- Carries drive from a gear wheel above a robot's elbow to the reducer that rolls its forearm.
- Datum: the shaft's rear end.
- Rear: pressed 22 mm deep into the wheel's hub, which is bored to 34.97 mm, against a shoulder, with one 5 × 3 × 16 key.
- Front: slides in the reducer's 35 mm input bore, with the same key. The bore starts at 311 mm and its floor is at 337 mm; leave about 4 mm for heat growth.
- Another shaft, 25 mm across, turns inside at a different speed.
- Up to 3,330 rpm; 16 N m at the motor's peak.
- Runs in grease.
- 400 a year.

It has to be hollow, straight and 35 mm at both ends, so I start from drawn tube instead of boring bar. It is sawn, faced, keyseated and ground outside. The length is 333 mm, which leaves the 4 mm of float.

The 27 mm bore gives the inner shaft 1 mm all round and leaves a 4 mm wall. The keyseats are 1.9 mm deep, so about 2 mm stays under each key; an ordinary 5 × 5 key, sunk 3 mm, would leave 1 mm. Stress is low: in the thin wall under a key, 16 N m gives 16,000 / (2 × 755 × 2.1) = 5 MPa.

Both keyseats lie on one line, 10 mm in from the ends to their middles, and can be milled without turning the tube. The 42CrMo4 gives the thin wall hard enough flanks for the key. One outside diameter from end to end lets it be ground in one pass. At a plain 35.00 mm it would have no clearance in the front bore. It is ground to 35 h6, which is 0 to 0.016 mm under: that slides in an H7 bore and still leaves 0.014 to 0.030 mm of press in the 34.97 mm hub. The model has the middle of that tolerance, 34.992 mm.

The model, in CadQuery:

```python
"""R shaft."""

import cadquery as cq

TUBE_SLIDE = 0.008  # off the R tube, ground to 35 h6: the middle of 0 to 0.016, so that one end slides and the other still presses
KEY_W, KEY_LENGTH, KEY_SUNK = 5, 16, 1.9  # DIN 6885: depth in the shaft
R_SHAFT = (35 - TUBE_SLIDE, 27, 204, 537)

d, bore, start, end = R_SHAFT
shaft_length = end - start
inset = KEY_LENGTH / 2 + 2
middles = (inset, shaft_length - inset)

bar = (
    cq.Workplane("XY")
    .circle(d / 2)
    .circle(bore / 2)
    .extrude(shaft_length)
    .faces("<Z or >Z")
    .edges(cq.selectors.RadiusNthSelector(-1))
    .chamfer(0.3)
)

keyseats = (
    cq.Workplane("YZ", origin=(d / 2 - KEY_SUNK, 0, 0))
    .pushPoints([(0, middle) for middle in middles])
    .slot2D(KEY_LENGTH, KEY_W, 90)
    .extrude(KEY_SUNK + 0.1)
)

result = bar.cut(keyseats)
```
